In a sail servo's reduction gear this pinion carries one wheel and drives the next. It spins on a fixed, hardened 2 mm pin. Heights are from its lower end.
- Driven wheel: brass, 54 teeth, module 0.3, 20°, shift −0.25, face from 1.7 to 3.5 mm up, on an axis 9.8 mm away. A ratio near 5:1 is wanted.
- Carried wheel: moulded plastic, 1.2 mm thick, at the lower end. It must be fixed against turning; its hole can be shaped to suit.
- Stall torque is 22 mN m, speed up to 1,350 rpm, in grease.
- A fixed boss lies 0.1 mm below, and the next gear on the same pin starts 4.0 mm up.
- Yearly need: 20,000.

The pin sets the tooth count. Ten teeth of module 0.3 would leave a rim of 0.23 mm round the bore. Eleven leave 0.38 and still give 4.9:1. A shift of +0.4 strengthens the roots and, with the wheel's −0.25, suits the 9.8 mm centres.

At 22 mN m the teeth see about 13 N, or about 500 MPa on the flanks, which brass only just bears. It also runs well on a hardened pin in grease, so the part needs no bush and no heat treatment. I turn and ream it from bar, then hob the teeth over the full length.

The carried wheel sits on those same teeth, turned down from 4.14 to 3.7 mm over the lowest 1.2 mm. The flanks take the torque and the step is the wheel's shoulder. A 0.3 mm chamfer leads the stub in.

The bore is 2.03 mm for running play. At 3.9 mm long the pinion keeps 0.1 mm of end play above and below.

The part in CadQuery (millimetres):

```python
"""First pinion."""

import math
import cadquery as cq


class Gear:
    def __init__(self, module, teeth, shift, thinned=0.02, depth=2.25):
        self.module = module
        self.teeth = teeth
        self.shift = shift
        self.thinned = thinned
        self.depth = depth


LEAD_IN = 0.3
PINION_1 = Gear(0.3, 11, 0.4)
PRESSURE_ANGLE = 20
PINION_BORE = 2.03
PINION_1_L = 3.9
WHEEL_1_FACE = 1.2
STUB_1_D, STUB_1_L = 3.7, WHEEL_1_FACE  # the turned-down end: its diameter and its length
GEAR_BREAK = 0.1


def polar(radius, angle):
    return radius * math.cos(math.radians(angle)), radius * math.sin(math.radians(angle))


def tip_d(gear):
    return gear.module * (gear.teeth + 2 + 2 * gear.shift)


def root_d(gear):
    return tip_d(gear) - 2 * gear.depth * gear.module


def half_tooth(gear, radius):
    """Half the angle that a tooth takes at that radius."""
    pitch_r, pressure = gear.module * gear.teeth / 2, math.radians(PRESSURE_ANGLE)
    thickness = gear.module * (math.pi / 2 + 2 * gear.shift * math.tan(pressure)) - gear.thinned
    roll = math.acos(min(1, pitch_r * math.cos(pressure) / radius))
    return math.degrees(thickness / (2 * pitch_r) + math.tan(pressure) - pressure - math.tan(roll) + roll)


def tooth_flank(gear):
    """One flank from root to tip as (radius, angle): three points on the root's fillet, then the involute."""
    root, tip, m = root_d(gear) / 2, tip_d(gear) / 2, gear.module
    start = max(m * gear.teeth / 2 * math.cos(math.radians(PRESSURE_ANGLE)), root + 0.4 * m)
    involute = [(r, half_tooth(gear, r)) for r in (start + (tip - start) * f for f in (0, 0.1, 0.3, 0.6, 1))]
    return [(root + up * m, involute[0][1] + math.degrees(out * m / root)) for up, out in ((0, 0.3), (0.14, 0.09))] + involute


def toothed(gear):
    """A spur gear's outline, with a tooth on +x."""
    flank, step = tooth_flank(gear), 360 / gear.teeth
    (root, foot), tip = flank[0], flank[-1][0]
    outline = cq.Workplane("XY").moveTo(*polar(root, -foot))
    for at in (step * k for k in range(gear.teeth)):
        rising, falling = ([polar(r, at + side * a) for r, a in flank] for side in (-1, 1))
        outline = (
            outline.threePointArc(rising[1], rising[2])
            .spline(rising[3:], includeCurrent=True)
            .threePointArc(polar(tip, at), falling[-1])
            .spline(falling[-2:1:-1], includeCurrent=True)
            .threePointArc(falling[1], falling[0])
            .threePointArc(polar(root, at + step / 2), polar(root, at + step - foot))
        )
    return outline.close()


gear = PINION_1
length = PINION_1_L

tip, bore = tip_d(gear) / 2 + 1, PINION_BORE / 2
section = [(bore + GEAR_BREAK, 0), (STUB_1_D / 2 - LEAD_IN, 0), (STUB_1_D / 2, LEAD_IN), (STUB_1_D / 2, STUB_1_L), (tip, STUB_1_L),
           (tip, length), (bore + GEAR_BREAK, length), (bore, length - GEAR_BREAK), (bore, GEAR_BREAK)]
blank = cq.Workplane("XZ").polyline(section).close().revolve(360, (0, 0, 0), (0, 1, 0))

result = blank.intersect(toothed(gear).extrude(length), clean=True)
```
